Job: hold a swivelling pump unit down on the lid of a pool robot, and come off by hand from below, without tools, when the unit is exchanged.

The unit's neck, 33.6 mm in diameter here, ends in four lugs at 90°. Each is 28° wide, reaches a radius of 20.2 mm and is 4 mm thick. Take the lugs' upper faces as zero. The lid's collar and its bearing ring end 3.4 mm above, in a flat face from 45.6 to 55 mm in diameter. The part turns with the neck and must run free under that face.

When the full robot is hauled out by the pump unit, 100 N pulls the lugs up toward the collar, perhaps all on one. The part must not work loose from vibration, yet a wet hand should undo it with less than 1 N m. It stays in chlorinated water at up to 35 °C. Quantity: 50,000 a year.

A short twist suits a wet hand. The plate slips over the lugs through four notches and turns 43° onto their upper faces, up to four stops.

It is 3 mm thick, which leaves 0.4 mm of play under the collar. One lug taking all 100 N at a 6.5 mm lever bends its 14 mm strip with 31 MPa, half of acetal's yield. A downturned rim stiffens it, and four wings give the fingers a hold.

Acetal also makes the springs. Four tongues, 3.6 x 1.6 mm, are moulded into the plate, each with a 0.9 mm detent that snaps past a lug. Bending 0.9 mm at 11 mm from the root strains them 1.5 x 1.6 x 0.9 / 11² = 1.8 % and takes about 7 N each. Over the detents' 45° faces, undoing needs some 0.8 N m; the closing side is flatter and easier.

Injection moulding forms it all in one shot.

CAD program (build123d, mm):

```python
"""Locking plate. Twists onto the neck's lugs from below, over four sprung detents and up to a stop.

The lugs' upper faces, the brief's zero, lie at z = LOCK_Z = 149.6 here; z points up along the neck's axis.
"""

import math
from build123d import *

DRAFT = 1  # degrees
NECK_D = 34
LUG_ANGLE = 14
LUG_OUT = 3.2
LOCK_Z = 149.6
LOCK_T = 3
LOCK_TURN = 43
TONGUE_AT, TONGUE_W, TONGUE_T, TONGUE_ROOT, DETENT_H = 20.5, 3.6, 1.6, 30, 0.9  # the twist lock's four springs; it undoes with less than 1 N m
SIDE = Plane.YZ  # sketches in (y, z), drawn along x
FRONT = Plane.XZ  # sketches in (x, z), drawn along -y


def sin(degrees):
    return math.sin(math.radians(degrees))


def cos(degrees):
    return math.cos(math.radians(degrees))


def tan(degrees):
    return math.tan(math.radians(degrees))


def polar(r, degrees):
    return r * cos(degrees), r * sin(degrees)


def oblong(w, h, r=0, x=0, y=0):
    return [(x + a * w / 2, y + b * h / 2, r) for a, b in ((1, -1), (1, 1), (-1, 1), (-1, -1))]


def inward(corners):
    """The inward normal of the side that follows each corner."""
    points = [Vector(c[0], c[1]) for c in corners]
    sides = list(zip(points, points[1:] + points[:1]))
    hand = math.copysign(1, sum(a.cross(b).Z for a, b in sides))
    return [Vector(a.Y - b.Y, b.X - a.X).normalized() * hand for a, b in sides]


def set_in(corners, inset):
    """The corners of an outline that is set in by one size, or by one for each corner."""
    insets, normals, moved = inset if isinstance(inset, list) else [inset] * len(corners), inward(corners), []
    for i, (x, y, *r) in enumerate(corners):
        a, b = normals[i - 1], normals[i]
        shift = (a + b) * (insets[i] / (1 + a.dot(b)))
        convex = math.copysign(1, (Vector(*corners[i - 1][:2]) - Vector(x, y)).dot(b))
        moved.append((x + shift.X, y + shift.Y, max(r[0] - convex * insets[i], 0.4) if any(r) else 0))
    return moved


def outline(corners, inset=0):
    """A closed wire of lines and corner arcs."""
    corners = set_in(corners, inset)
    points, turns = [Vector(x, y) for x, y, _ in corners], []
    for i, (p, (_, _, r)) in enumerate(zip(points, corners)):
        back, on = (points[i - 1] - p).normalized(), (points[(i + 1) % len(points)] - p).normalized()
        half = math.radians(back.get_angle(on)) / 2
        turns.append([p + back * (r / math.tan(half)), p + (back + on).normalized() * (r / math.sin(half) - r), p + on * (r / math.tan(half))] if r else [p])
    edges = []
    for turn, following in zip(turns, turns[1:] + turns[:1]):
        if len(turn) == 3:
            edges.append(Edge.make_three_point_arc(*turn))
        edges.append(Edge.make_line(turn[-1], following[0]))
    return Wire(edges)


def sketch(corners, at=0, plane=Plane.XY, inset=0):
    """The outline as a face that looks along the plane's normal."""
    face = Face(outline(corners, inset))
    return plane.offset(at) * (face if face.normal_at().Z > 0 else -face)


def section(points):
    """A half section in (radius, z), to revolve about z."""
    return sketch(points, plane=FRONT)


def drafted(corners, start, end, draft=DRAFT, plane=Plane.XY, inset=0):
    """A prism that has the outline at start and narrows toward end."""
    return Solid.make_loft([plane.offset(at) * outline(corners, inset + abs(at - start) * tan(draft)) for at in (start, end)], ruled=True)


def slab(corners, start, end, plane, inset=0):
    return Solid.extrude(sketch(corners, start, plane, inset), plane.z_dir * (end - start))


def sector(r0, r1, start, end):
    """A face between two radii and two angles."""
    arcs = [Edge.make_three_point_arc(*(polar(r, a) for a in angles)) for r, angles in ((r1, (start, (start + end) / 2, end)), (r0, (end, (start + end) / 2, start)))]
    return Face(Wire([arcs[0], Edge.make_line(polar(r1, end), polar(r0, end)), arcs[1], Edge.make_line(polar(r0, start), polar(r1, start))]))


def tongue_room(play, low, high):
    """The room round one of the locking plate's spring tongues."""
    return slab(oblong(TONGUE_ROOT - 10, TONGUE_W + 2 * play, 0, TONGUE_ROOT / 2 + 5), low, high, Plane.XY).rotate(Axis.Z, TONGUE_AT)


bore, lug, rim, top = NECK_D / 2 + 0.2, NECK_D / 2 + LUG_OUT, TONGUE_ROOT + 3, LOCK_Z + LOCK_T
half = TONGUE_W / 2
ramp = [(-half, LOCK_Z + 1), (-half, LOCK_Z), (DETENT_H - half, LOCK_Z - DETENT_H), (-0.3, LOCK_Z - DETENT_H), (half, LOCK_Z), (half, LOCK_Z + 1)]
with BuildPart() as plate:
    revolve(section([(bore, top), (bore, LOCK_Z), (rim - 2.4, LOCK_Z), (rim - 2.3, LOCK_Z - 5), (rim - 0.15, LOCK_Z - 5), (rim, top)]), Axis.Z)
    with PolarLocations(0, 4):
        add(Solid.extrude(Pos(0, 0, LOCK_Z) * sector(bore - 1, lug + 0.4, LOCK_TURN - LUG_ANGLE - 1.5, LOCK_TURN + LUG_ANGLE + 1.5), (0, 0, LOCK_T)), mode=Mode.SUBTRACT)
        add(tongue_room(1, LOCK_Z, top) - tongue_room(0, LOCK_Z, LOCK_Z + TONGUE_T), mode=Mode.SUBTRACT)
        add(slab(ramp, bore + 0.1, lug + 0.5, SIDE).rotate(Axis.Z, TONGUE_AT))  # detent
        add(Solid.extrude(Pos(0, 0, LOCK_Z) * sector(bore + 0.3, lug + 2, -LUG_ANGLE - 8, -LUG_ANGLE - 0.1), (0, 0, -3)))  # stop
        add(drafted(oblong(10, 2.6, 1, rim + 3), top, LOCK_Z - 9).rotate(Axis.Z, -20))  # finger wings

result = plate.part
```
